We need a piece that gives a wheel gearmotor's screws something to hold in the side wall of a robot base. The wall is 3 mm mild steel. The motor's flange, 10 mm thick, lies on the outside, and your piece sits on the inside.

Measured from the motor's axis: six M8 screws on a 112 mm circle, evenly spaced, 22 mm long under the head. The motor body passes through the middle, 89.6 mm across. The wall's flat ends 66 mm below the axis, where the bend to the floor begins.

The wheel is a mecanum wheel, 254 mm across, with rollers at 45 degrees. It stands 80 mm outside the wall and may carry 840 N. Peak drive torque is 90 N m. It lives indoors. 400 a year.

The wall alone is too thin for M8 threads, so this is a thread plate: a flat ring of S235, which welds readily to the wall. It is laser cut and then tapped.

After the 10 mm flange and the 3 mm wall, 9 mm of each screw is left. The ring is 8 mm thick, one thread diameter, so every thread is used and the screw's end shows by 1 mm.

The wheel load tips the motor with 840 × 0.08 = 67 N m. At peak torque the wheel drives with up to 90 / 0.127 = 709 N at the floor, and its 45 degree rollers push as hard sideways, which adds 709 × 0.127 = 90 N m. With both, 157 N m, the hardest-pulled screw takes 4 × 157 / (6 × 0.112) = 935 N. The side push then points outward and also pulls the motor straight off the wall, with 709 / 6 = 118 N a screw. That makes 1053 N, which is little for M8.

The bore is 91 mm and clears the motor by 0.7 mm all round. The outside is 129 mm: 4.5 mm of steel remains beyond each hole, and the edge stays 1.5 mm short of the wall's bend.

The part in build123d (millimetres):

```python
"""Motor ring."""

import math
from build123d import *

def polar(radius, degrees):
    return radius * math.cos(math.radians(degrees)), radius * math.sin(math.radians(degrees))


def circle_of(diameter, count, start=0):
    return [polar(diameter / 2, start + k * 360 / count) for k in range(count)]


MOTOR_FLANGE = (128, 10)
MOTOR_PILOT = 90
MOTOR_SCREWS, MOTOR_RING = circle_of(112, 6), 8

with BuildPart() as plate:
    with BuildSketch():
        Circle(MOTOR_FLANGE[0] / 2 + 0.5)
        Circle(MOTOR_PILOT / 2 + 0.5, mode=Mode.SUBTRACT)
        with Locations(*MOTOR_SCREWS):
            Circle(8 / 2, mode=Mode.SUBTRACT)
    extrude(amount=MOTOR_RING)

result = plate.part
```
